At the rear of a lancing pen, one removable piece has to guide the push button, keep it from coming out, and clamp the pocket clip. Take the rear face of the clip's eye as datum and measure forward. The eye is 0.5 mm thick with an 8.1 mm hole. Ahead of it in the barrel is a bush with an 8.1 mm counterbore to 1.0 mm, then a female M8 × 0.5 thread to 6.5 mm. The button is 5.9 mm across and slides 7.5 mm. Its 7.3 mm flange must stop at 6.5 mm, under a return spring's 2 N. The eye has to be centred on the axis. The piece is unscrewed by hand for service. The barrel is 10 mm across, and what shows should be gold-coloured and stand alcohol. Make 100,000 a year.

Three jobs on one axis make this a short turned screw with a bore. Brass C360 cuts a clean fine thread, and gold plate finishes it.

The bore is 6.0 mm, which leaves the button 0.1 mm of play over a guide 8.5 mm long. The shank reaches 6.5 mm forward, so its end face is the stop for the flange.

The thread is 4.4 mm long, nearly nine turns, and runs out in a groove 1.3 mm wide. Between groove and rim is a plain land, 8.0 mm across and 0.8 mm long. It fills the eye and goes 0.3 mm into the counterbore, so the eye centres on a smooth face and not on thread crests.

The rim is 10 mm across, flush with the barrel, and 2 mm wide. Starting from knurled rod gives it 36 shallow teeth for the fingers without a separate knurling step.

CAD program (FreeCAD, mm):

```python
"""Collar. It lies along x, from its front end at 0 to the rear; the rear face of the clip's eye is at x = 6.5."""

import math
import FreeCAD as App
import Part
from FreeCAD import Vector

BODY_D = 10
EDGE = 0.2
KNURLS = 36
COLLAR_KNURL_H = 0.12
RIM_L = 2
REAR_M = 8
RELIEF_W = 1.3
RELIEF_H = 0.35
COLLAR_SHANK_L = 6.5
COLLAR_LAND = 0.8
COLLAR_BORE = 6
REAR_THREAD_L = COLLAR_SHANK_L - COLLAR_LAND - RELIEF_W
COLLAR_L = COLLAR_SHANK_L + RIM_L
COLLAR_RIM = [(COLLAR_SHANK_L, BODY_D - 2 * EDGE), (COLLAR_SHANK_L + EDGE, BODY_D), (COLLAR_L - EDGE, BODY_D), (COLLAR_L, BODY_D - 2 * EDGE)]


def threaded_end(d, length, relief_d):
    """The outline of a thread with its chamfer, and the groove that it runs out in."""
    return [(0, d - 2 * RELIEF_H), (RELIEF_H, d), (length, d), (length, relief_d), (length + RELIEF_W, relief_d), (length + RELIEF_W, d)]


def half_section(*rows, bore):
    """The area between the bore and an outline, to be revolved."""
    points = [Vector(x, d / 2, 0) for x, d in [(rows[0][0], bore), *rows, (rows[-1][0], bore)]]
    return Part.Face(Part.makePolygon(points + points[:1]))


def knurled(d, depth):
    """The corners of a straight-knurled section."""
    tooth = [(d / 2 - depth, -0.35), (d / 2, -0.24), (d / 2, 0.24), (d / 2 - depth, 0.35)]  # radius, share of the pitch
    return [Vector(0, r * math.cos(2 * math.pi * (k + share) / KNURLS), r * math.sin(2 * math.pi * (k + share) / KNURLS)) for k in range(KNURLS) for r, share in tooth]


corners = knurled(BODY_D, COLLAR_KNURL_H)
knurl = Part.Face(Part.makePolygon(corners + corners[:1])).extrude(Vector(COLLAR_L, 0, 0))

section = half_section(*threaded_end(REAR_M, REAR_THREAD_L, REAR_M - 2 * RELIEF_H), (COLLAR_SHANK_L, REAR_M), *COLLAR_RIM, bore=COLLAR_BORE)
collar = section.revolve(Vector(0, 0, 0), Vector(1, 0, 0), 360).common(knurl).removeSplitter()

result = collar
Part.show(result)
```
